A gearmotor hangs on a conveyor's drive shaft and needs something to stop it turning, without forcing the shaft sideways. Datum: the shaft axis and the rail's side face; x outward, y toward the discharge, z up.

- Gearhead flange: 80 square, face at x 28, M6 screws through it at y −32, z ±32.
- On the rail, a steel bush 12 across stands out from x 0 to 8, at y −117, z +4. The motor slides on along x, so the bush must enter freely.
- Between them a bearing unit reaches x 19 and its bolts x 22, at y ±35.5. Its ring, 26 across, reaches x 26.
- A plate 4 thick lies on the rail from y −95 forward. Its edge reaches x 18 at z +33 to +37.

Torque is 36 N m rated and 60 N m at starting, which pushes the free end down. Dry hall, 300 a year.

At 117 mm from the shaft, 60 N m becomes 513 N on the bush. A plate standing on edge carries that easily, so I use 4 mm S235, laser cut, bent twice into a Z and zinc plated.

The face lies at x 24 to 28, against the gearhead and clear of the bearing's bolts by 2. A 35 hole lets the bearing's ring and the shaft through. Two 8.7 holes take clinch nuts, pressed in after plating, since no spanner gets behind the face. They are 4 high and end at x 20, clear of the plate's edge.

The foot steps back to x 2 to 6. It isn't clamped: a 13 mm eye rests on the 12 mm bush, centred 0.5 lower so that the eye's top edge bears. With 2 mm of float to the rail, errors in the bends don't push on the shaft. The lower front corner is cut away.

The part in OpenSCAD (millimetres):

```openscad
// Motor bracket. x = 0 lies on the rail's side face, and outward is -x;
// y = 0 is the shaft's axis; z = 0 lies on the rail's underside, 62 below the shaft.

$fn = 96;
eps = 0.01;

AXIS_Z = 62;
SLOT_ZS = [40, 66];
SHEET_CORNER_R = 2;
SHAFT_HOLE_D = 35;
BRACKET_T = 4;
BRACKET_R = 4;
BRACKET_OFFSET = 28;
BRACKET_FLOAT = 2;  // between its foot and the rail
BRACKET_YS = [-128, -102, 46];  // heel, step, toe
BRACKET_ZS = [-12, 104];
BRACKET_TAPER = [[-85, -12], [-42, 20]];
BRACKET_SCREW_Y = -117;
BRACKET_EYE_D = 13;
ARM_BUSH = [12, BRACKET_T + 2 * BRACKET_FLOAT];  // screwed to the rail's upper slot; the eye rests on it
BRACKET_EYE_Z = SLOT_ZS[1] - (BRACKET_EYE_D - ARM_BUSH[0]) / 2;
CLINCH_SHANK = [8.7, 0.9];
GEAR_BOLTS = 64;
ARM_BOLTS = [for (side = [-1, 1]) [-GEAR_BOLTS / 2, side * GEAR_BOLTS / 2]];  // the torque arm takes the two holes on its side

heel = BRACKET_YS[0];
step = BRACKET_YS[1];
toe = BRACKET_YS[2];
low = BRACKET_ZS[0];
high = BRACKET_ZS[1];
taper_foot = BRACKET_TAPER[0];
taper_top = BRACKET_TAPER[1];
inside = BRACKET_T - BRACKET_OFFSET;
sole = -BRACKET_FLOAT;
instep = -BRACKET_FLOAT - BRACKET_T;

// Points of an arc about a centre, from one angle to another.
function arc(centre, r, from, to, n = $fn / 4) =
    [for (i = [0:n]) let (a = from + (to - from) * i / n) centre + r * [cos(a), sin(a)]];

// The bent sheet, seen from above; its ends run past the outline.
module section() {
    heel_bend = [instep - BRACKET_R, step - BRACKET_R];
    toe_bend = [inside + BRACKET_R, step + BRACKET_T + BRACKET_R];
    polygon(concat(
        [[sole, heel - eps]],
        arc(heel_bend, BRACKET_R + BRACKET_T, 0, 90),
        arc(toe_bend, BRACKET_R, 270, 180),
        [[inside, toe + eps], [-BRACKET_OFFSET, toe + eps]],
        arc(toe_bend, BRACKET_R + BRACKET_T, 180, 270),
        arc(heel_bend, BRACKET_R, 90, 0),
        [[instep, heel - eps]]
    ));
}

// The outline with its holes, seen along the shaft: y across, z up.
module outline() {
    difference() {
        // outer corners, then the inner one at the top of the taper
        offset(r = SHEET_CORNER_R) offset(delta = -SHEET_CORNER_R)
            offset(r = -SHEET_CORNER_R) offset(delta = SHEET_CORNER_R)
                polygon([[heel, low], taper_foot, taper_top, [toe, taper_top[1]], [toe, high], [heel, high]]);
        translate([BRACKET_SCREW_Y, BRACKET_EYE_Z])
            circle(d = BRACKET_EYE_D);
        translate([0, AXIS_Z]) {
            circle(d = SHAFT_HOLE_D);
            for (bolt = ARM_BOLTS)
                translate(bolt)
                    circle(d = CLINCH_SHANK[0]);
        }
    }
}

intersection() {
    translate([0, 0, low - eps])
        linear_extrude(height = high - low + 2 * eps)
            section();
    translate([-BRACKET_OFFSET - eps, 0, 0])
        rotate([90, 0, 90])
            linear_extrude(height = BRACKET_OFFSET + eps)
                outline();
}
```
